The main pivot pins of a demolition arm are locked by slit cones, one at each end. Something must press each cone in and keep it there.

- Fork: a flat steel face with a hole of 40.3 mm.
- Cone: its end is a ring, from 34 to 40 mm in diameter, that stands 0.5 mm proud of the fork's face.
- Pin: ends 1 mm below that face, with a central M12 thread.
- An M12 hexagon screw pulls with up to 40 kN. Its whole pull must go into the cone.
- At service the part has to come off after years of dirt and rust, with simple tools.
- Rubble and concrete dust.
- 1,200 a year.

The screw pulls in the middle and the cone resists at its rim, so this disc is a small bridge. Its bending moment is 40,000 × (18.5 − 8)/π = 134,000 Nmm. A disc of 56 mm with a 13 mm hole, 6 mm thick, has a section modulus of (56 − 13) × 6²/6 = 258 mm³. That makes 520 MPa.

Ordinary structural steel would dish, and the cone would lose its grip. Wear steel of 450 HB carries it at 6 mm, and rubble hardly marks it. It is laser-cut flat, since this steel is awkward to machine, then tumbled and blackened.

The disc is wider than the fork's hole, and so keeps rubble off the cone. Dust and water can still creep in through the gap of 0.5 mm between disc and fork, so that gap has to be packed with grease once the screw is tight. The underside is plain: it must touch the cone alone.

A flag 24 mm wide stands out 12 mm past the rim. The gap of 0.5 mm behind it is too narrow for a bar, so the cap is not levered off but turned: with the screw slackened, a hammer and drift against the flag's side break the rust. Then the screw comes out and the cap lifts off.

The model, in CadQuery:

```python
"""Main cap."""

import cadquery as cq

MAIN_CAP = 56
CAP_T = 6

# a flag to knock it round by, when rust holds it
flag = (
    cq.Workplane("XY")
    .box(40, 24, CAP_T, centered=(False, True, False))
    .edges("|Z")
    .fillet(6)
)

cap = (
    cq.Workplane("XY")
    .circle(MAIN_CAP / 2)
    .extrude(CAP_T)
    .union(flag)
    .faces(">Z")
    .workplane(origin=(0, 0, 0))
    .hole(13)
)

result = cap
```
